This part joins everything at the middle of a 400 g toy quadcopter. Datum: floor under the craft's centre, z up, mm.
- Four 5 mm square arms lie on the diagonals, axis at z 37, inner ends 42 from the centre. Clamps hold them from below between 43 and 64, by 1.7 mm screws at 45.5 and 61.5, 4.7 each side.
- 2 mm screws from below hold the circuit board (49 × 43 pattern, back at z 46.8, 1 mm washers), battery tray (44 × 58, face z 34.5) and dome (68 × 32, face z 72).
- Pads at (0, ±29) press on the battery from z 37.2.
- The tray's side walls, 17.7 to 18.9 from the middle at their top, go on under its floor as skids down to z 11.5. In a hard landing, when the arms bend, these meet the ground too.
- The guard hull rests on it at z 51. Its opening is 109 across, with diagonal pockets 16 wide reaching 65 out.

Loads: 35 N down on the dome; 8.75 N up at each foot, up to 224 out; 2 N of lift per rotor, 195 out. 50,000 a year.

The arms decide the structure. A foot pushing up with 8.75 N, 160 mm beyond the clamp, puts 1,400 N mm into each corner. A flat plate would twist there, so four beams, 1.6 thick and 12.7 deep, run from corner to corner under a 1.2 mm plate.

Each arm lies in a fork with a saddle over its full 21 mm, between 1.4 mm cheeks. The screw bosses stand in two rows outside the cheeks.

I mould it in ABS, which is tough and takes tapping screws. Forks and battery keepers are cored from above, so they don't become thick lumps that sink.

The dome's four towers are hollow. The screw and its head go up inside, and the head bears on a 1.2 mm roof. A press on the dome therefore runs straight down the tower walls. Each tray post has a fin that stands on the tray's side wall, so landing loads pass the battery by.

CAD program (build123d, mm):

```python
"""Centre frame."""

from math import radians, tan
from build123d import *

DRAFT = 0.6  # on moulded walls, bosses and bores
LEAD_IN = 0.3
ROOT_R = 0.4  # in the inside corners of mouldings
WALL = 1.2  # frame, clamps and tray
ROTORS = [("front left", 315, 41, -1, "Red propeller CW"), ("front right", 225, 135, 1, "Red propeller CCW"),
          ("rear right", 135, 47, -1, "Black propeller CW"), ("rear left", 45, 147, 1, "Black propeller CCW")]
POCKET_GAP = 1
SCREW_D, PILOT, CLEAR, BOSS_D, PILOT_DEPTH = 2, 1.6, 2.2, 4.2, 6.5
SMALL_D = 1.7
SMALL_PILOT = 1.35
SMALL_BOSS_D = 3.6
SMALL_PILOT_DEPTH = 5.5
ARM = 5
ARM_Z = 37
ARM_FIT = 0.05
ARM_HIGH = ARM_Z + ARM / 2
FRAME_HALF, FRAME_NOSE, FRAME_TOP, PLATE_T = 43.5, 50, 51, 1.2
FRAME_Z = FRAME_TOP - PLATE_T
FORK_FROM = 43
FORK_TO = 64
FORK_ROOM = 16
FORK_Z = 35.6
BEAM_AT = 41.9
BEAM_HALF = 37.2
BEAM_T = 1.6
BEAM_Z = 37.1
CHEEK_T = 1.5
TIE_AT = 54
FORK_FLOOR = 1.8
CLAMP_ROWS, CLAMP_PITCH = (FORK_FROM + 2.5, FORK_TO - 2.5), 9.4
CLAMP_SCREWS = [(x, side * CLAMP_PITCH / 2) for x in CLAMP_ROWS for side in (-1, 1)]
FORK_POCKETS = [(FORK_FROM + WALL, TIE_AT - WALL / 2), (TIE_AT + WALL / 2, FORK_TO - WALL)]
TOWER_GRID, TOWER_TOP, TOWER_D, TOWER_BORE = (68, 32), 72, 6.8, 4.8
WINDOW, SIDE_WINDOW, SIDE_WINDOW_AT = (40, 47), (13, 21), 30.5
BOARD_GRID = (49, 43)
BOARD_BACK_Z = 46.8
WASHER_T = 1
BOARD_BOSS_TOP = 54.4
BATTERY = (34, 66, 15)
BAY_PLAY = 0.55
TRAY_Z = 18
TRAY_TOP = 34.5
TRAY_GRID = (44, 58)
BAY_Z = TRAY_Z + WALL
BAY_HALF = BATTERY[0] / 2 + BAY_PLAY
BATTERY_PAD, PAD_SQUEEZE, KEEPER = (14, 6, 4), 1, (15, 7)
KEEPER_Z = BAY_Z + BATTERY[2] + BATTERY_PAD[2] - PAD_SQUEEZE
KEEPERS = [(0, side * TRAY_GRID[1] / 2) for side in (-1, 1)]


def lean(height, angle=DRAFT):
    """How far a wall at that angle leans over that height."""
    return abs(height) * tan(radians(angle))


def corners(grid):
    return [(sx * grid[0] / 2, sy * grid[1] / 2) for sx in (-1, 1) for sy in (-1, 1)]


def post(d, z0, z1, draft=DRAFT):
    """A boss or a cored hole, d across at z0, that narrows toward z1."""
    plane = Plane((0, 0, z0), z_dir=(0, 0, z1 - z0))
    if not draft:
        return Solid.make_cylinder(d / 2, abs(z1 - z0), plane)
    return Solid.make_cone(d / 2, d / 2 - lean(z1 - z0, draft), abs(z1 - z0), plane)


def block(x0, x1, y0, y1, z0, z1, draft=DRAFT):
    """A rib or a pocket of those sizes at z0, that narrows toward z1."""
    plane = Plane(((x0 + x1) / 2, (y0 + y1) / 2, z0), x_dir=(1, 0, 0), z_dir=(0, 0, z1 - z0))
    face, way = Face.make_rect(abs(x1 - x0), abs(y1 - y0), plane), Vector(0, 0, z1 - z0)
    return Solid.extrude_taper(face, way, draft) if draft else Solid.extrude(face, way)


def rooted(feature, z):
    """A boss or rib that stands on a wall at that height, with a round all about its root."""
    box = feature.bounding_box()
    wall = block(box.min.X - 1, box.max.X + 1, box.min.Y - 1, box.max.Y + 1, z, z + (1 if box.center().Z < z else -1), 0)
    with BuildPart() as root:
        add([wall, feature])
        fillet([e for e in root.edges().filter_by_position(Axis.Z, z - 0.01, z + 0.01) if e.distance_to(feature) < 0.01], ROOT_R)
        add(wall, mode=Mode.SUBTRACT)
    return root.part


def outline_plane(z):
    return Plane.XY.offset(z)


def screw_rows(width, z):
    """The outline of the bosses at each end of a fork or a clamp."""
    with BuildSketch(outline_plane(z)) as rows:
        with Locations(*[(x, 0) for x in CLAMP_ROWS]):
            SlotCenterToCenter(CLAMP_PITCH, width, rotation=90)
    return rows.sketch


def arm_fork():
    """The frame's seat for one arm, along +x: two cheeks, a full-length saddle and two rows of screw bosses."""
    half = ARM / 2 + ARM_FIT
    with BuildPart() as fork:
        add(block(FORK_FROM, FORK_TO, -half - CHEEK_T, half + CHEEK_T, FRAME_Z, FORK_Z))
        extrude(screw_rows(SMALL_BOSS_D + 0.2, FRAME_Z), amount=FORK_Z - FRAME_Z, taper=DRAFT)
        with BuildSketch(Plane.YZ.offset(FORK_FROM - 1)):
            Polygon((half + LEAD_IN, FORK_Z), (half, FORK_Z + LEAD_IN), (half, ARM_HIGH), (-half, ARM_HIGH), (-half, FORK_Z + LEAD_IN), (-half - LEAD_IN, FORK_Z), align=None)
        extrude(amount=FORK_TO - FORK_FROM + 2, mode=Mode.SUBTRACT)
    return fork.part


def frame_pockets(more=0):
    """What is cored from above, so much larger: the forks, down to their saddles, and the two keepers."""
    half, x, y = ARM / 2 + more, KEEPER[0] / 2 - CHEEK_T + more, KEEPER[1] / 2 - CHEEK_T + more
    return [*(arm * block(start - more, end + more, -half, half, FRAME_TOP, ARM_HIGH + FORK_FLOOR - more) for arm in ARMS for start, end in FORK_POCKETS),
            *(Location(at) * block(-x, x, -y, y, FRAME_TOP, KEEPER_Z + PLATE_T - more) for at in KEEPERS)]


ARMS = [Location((0, 0, 0), (0, 0, bearing)) for _, bearing, *_ in ROTORS]

with BuildPart() as frame:
    with BuildSketch(outline_plane(FRAME_Z)):
        Rectangle(2 * FRAME_HALF, 2 * FRAME_HALF)
        Polygon((-3, -FRAME_NOSE), (3, -FRAME_NOSE), (7, -FRAME_HALF), (-7, -FRAME_HALF), align=None)  # marks the front, and takes the gate
        with PolarLocations((FORK_FROM + FORK_TO) / 2, len(ROTORS), 45):
            RectangleRounded(FORK_TO - FORK_FROM + 0.6, FORK_ROOM - 2 * POCKET_GAP, 2)
        RectangleRounded(*WINDOW, 4, mode=Mode.SUBTRACT)
        with GridLocations(2 * SIDE_WINDOW_AT, 0, 2, 1):
            RectangleRounded(*SIDE_WINDOW, 3, mode=Mode.SUBTRACT)
    extrude(amount=PLATE_T)
    # Four beams from fork to fork take the arms' moments
    with PolarLocations(0, len(ROTORS)):
        add(rooted(block(BEAM_AT - BEAM_T / 2, BEAM_AT + BEAM_T / 2, -BEAM_HALF, BEAM_HALF, FRAME_Z, BEAM_Z), FRAME_Z))
    with Locations(*ARMS):
        add(arm_fork())
        with Locations(*CLAMP_SCREWS):
            add(post(SMALL_PILOT + 0.04, FORK_Z, FORK_Z + SMALL_PILOT_DEPTH), mode=Mode.SUBTRACT)
            add(post(SMALL_D, FRAME_TOP, FORK_Z + SMALL_PILOT_DEPTH + WALL), mode=Mode.SUBTRACT)
    # Towers for the dome's screws
    with Locations(*corners(TOWER_GRID)):
        add(rooted(post(TOWER_D, FRAME_TOP, TOWER_TOP), FRAME_TOP))
        add(post(TOWER_BORE, FRAME_Z, TOWER_TOP - WALL), mode=Mode.SUBTRACT)
        add(post(CLEAR, TOWER_TOP - WALL, TOWER_TOP, 0), mode=Mode.SUBTRACT)
    # Bosses for the board
    with Locations(*corners(BOARD_GRID)):
        add(rooted(post(BOSS_D + 0.4, FRAME_Z, BOARD_BACK_Z + WASHER_T), FRAME_Z))
        add(rooted(post(BOSS_D, FRAME_TOP, BOARD_BOSS_TOP), FRAME_TOP))
        add(post(PILOT + 0.04, BOARD_BACK_Z + WASHER_T, BOARD_BOSS_TOP), mode=Mode.SUBTRACT)
    # Posts for the tray, each with a fin that stands on the tray's wall and takes its skid's load past the battery
    for x, y in corners(TRAY_GRID):
        add(rooted(block(x, BAY_HALF * x / abs(x), y - 0.75, y + 0.75, FRAME_Z, TRAY_TOP), FRAME_Z))
        with Locations((x, y)):
            add(rooted(post(BOSS_D + 0.2, FRAME_Z, TRAY_TOP), FRAME_Z))
            add(post(PILOT + 0.04, TRAY_TOP, TRAY_TOP + PILOT_DEPTH), mode=Mode.SUBTRACT)
            add(post(SCREW_D, FRAME_TOP, TRAY_TOP + PILOT_DEPTH + WALL), mode=Mode.SUBTRACT)
    # Keepers, which carry the battery's pads
    with BuildPart(mode=Mode.PRIVATE) as keeper:
        with BuildSketch(outline_plane(FRAME_Z)):
            RectangleRounded(*KEEPER, PLATE_T)
        extrude(amount=KEEPER_Z - FRAME_Z, taper=DRAFT)
    with Locations(*KEEPERS):
        add(rooted(keeper.part, FRAME_Z))
    add(frame_pockets(), mode=Mode.SUBTRACT)

result = frame.part
```
